Job: turn a small camera 58° each way about an upright shaft, inside a dry underwater hull. One per vehicle, 12 a year.

Datum: the shaft's axis and the underside of the fixed base plate; depths go down from there.
- Shaft 5 mm, ending 11 mm down, with a flat facing ahead at 7.75 mm. A bearing's inner ring, 7.6 mm across, ends 1 mm down.
- Two brass pinions, 20 teeth of module 0.5, toothed from 1.5 to 4.5 mm down. Both are 54 mm from the axis, one straight aft and one 26° to starboard of it.
- The part carries a 3 mm stop pin at 16 mm radius and a bright 4 mm flag at 45 mm, both aft. Optical sensors in the underside see bright metal up to 2 mm away.
- Motor torque: up to 0.15 N m at the pinion.
- The lens looks down past it: keep clear beyond 10 mm ahead of the axis.
- It passes a round opening of 82 mm radius, centred 58.5 mm above the datum, up to 0.7 mm off centre.

A 54 mm centre distance with a 20-tooth pinion of module 0.5 gives 196 teeth. Full motor torque becomes 0.15 × 9.8 = 1.47 N m, or 30 N at the teeth. With a 3 mm face that is 30 / (3 × 0.5 × 0.47) = 43 MPa, easy for 6061.

The blank is turned, reamed and hobbed as a full wheel, because a hob needs the whole circle. Then everything more than 8 mm ahead of the axis is milled off. The teeth that remain still reach both pinions at either end of the swing.

The lower rim's corner is 80.1 mm from the opening's centre, so 1.2 mm is left at the worst offset.

A boss of 7.5 mm diameter touches only the bearing's inner ring. Below, a 14 mm hub takes an M3 set screw on the shaft's flat. The wheel's top passes the sensors at 1.5 mm, within their range, so it is anodised black and only the flag shines.

CAD program (FreeCAD, mm):

```python
"""Pan wheel. A sector: its front is cut away, out of the lens's sight.

On the shaft's axis, with z = 0 at the underside of the teeth, 4.5 mm below the datum; z is up, y aft, x to port."""

import math
import FreeCAD as App
import Part
from FreeCAD import Vector

MODULE = 0.5
PINION = 20
PAN_TEETH = 196
FACE = 3
BACKLASH = 0.07
PAN_CENTRES = MODULE * (PAN_TEETH + PINION) / 2
PIVOT_BEARING = (5, 13, 4)
PRESS = 0.02
PAN_WHEEL_FRONT = 8
WHEEL_BOSS = 0.5
PAN_HUB = 6.5
PAN_STOP_R = 16
PAN_SENSOR_R = 45


def polar(r, angle):
    return Vector(r * math.cos(math.radians(angle)), r * math.sin(math.radians(angle)), 0)


def around(count, start=0):
    return [start + 360 * k / count for k in range(count)]


def disc(d, z0, z1, x=0, y=0):
    return Part.makeCylinder(d / 2, z1 - z0, Vector(x, y, z0))


def involute(teeth):
    """A spur gear with a tooth on +x."""
    pitch = MODULE * teeth / 2
    base, root, tip = pitch * math.cos(math.radians(20)), pitch - 1.25 * MODULE, pitch + MODULE
    roll = lambda r: math.sqrt((r / base) ** 2 - 1) - math.acos(base / r)
    half = lambda r: 90 / teeth + math.degrees(roll(pitch) - roll(r) - BACKLASH / 2 / pitch)
    edges = []
    for a in around(teeth):
        rising = [polar(r, a - half(r)) for r in (root, pitch, tip)]
        falling = [polar(r, a + half(r)) for r in (tip, pitch, root)]
        next_root = polar(root, a + 360 / teeth - half(root))
        edges.append(Part.Arc(*rising).toShape())
        edges.append(Part.Arc(rising[-1], polar(tip, a), falling[0]).toShape())
        edges.append(Part.Arc(*falling).toShape())
        edges.append(Part.Arc(falling[-1], polar(root, a + 180 / teeth), next_root).toShape())
    return Part.Face(Part.Wire(edges))


STOP_PIN = 3
FLAG = (4, 3.5)
PAN_HUB_D = 14
BOSS_D = 7.5
SET_SCREW = (3, 5.5)  # thread diameter and depth

wheel = involute(PAN_TEETH).extrude(Vector(0, 0, FACE))
wheel = wheel.cut(Part.makeBox(2 * PAN_CENTRES, PAN_CENTRES, FACE + 2,
                               Vector(-PAN_CENTRES, -PAN_WHEEL_FRONT - PAN_CENTRES, -1)))
wheel = wheel.multiFuse([
    disc(BOSS_D, FACE, FACE + WHEEL_BOSS),
    disc(PAN_HUB_D, -PAN_HUB, 0),
]).removeSplitter()

holes = [
    disc(PIVOT_BEARING[0], -PAN_HUB - 1, FACE + WHEEL_BOSS + 1),
    disc(STOP_PIN - PRESS, -1, FACE + 1, y=PAN_STOP_R),
    disc(FLAG[0] + 0.1, -1, FACE + 1, y=PAN_SENSOR_R),
    # The set screw's hole runs from the front of the hub into the bore
    Part.makeCylinder(SET_SCREW[0] / 2, SET_SCREW[1] + 0.5,
                      Vector(0, -PAN_HUB_D / 2 - 0.5, -PAN_HUB / 2), Vector(0, 1, 0)),
]
for hole in holes:
    wheel = wheel.cut(hole)

result = wheel
Part.show(result)
```
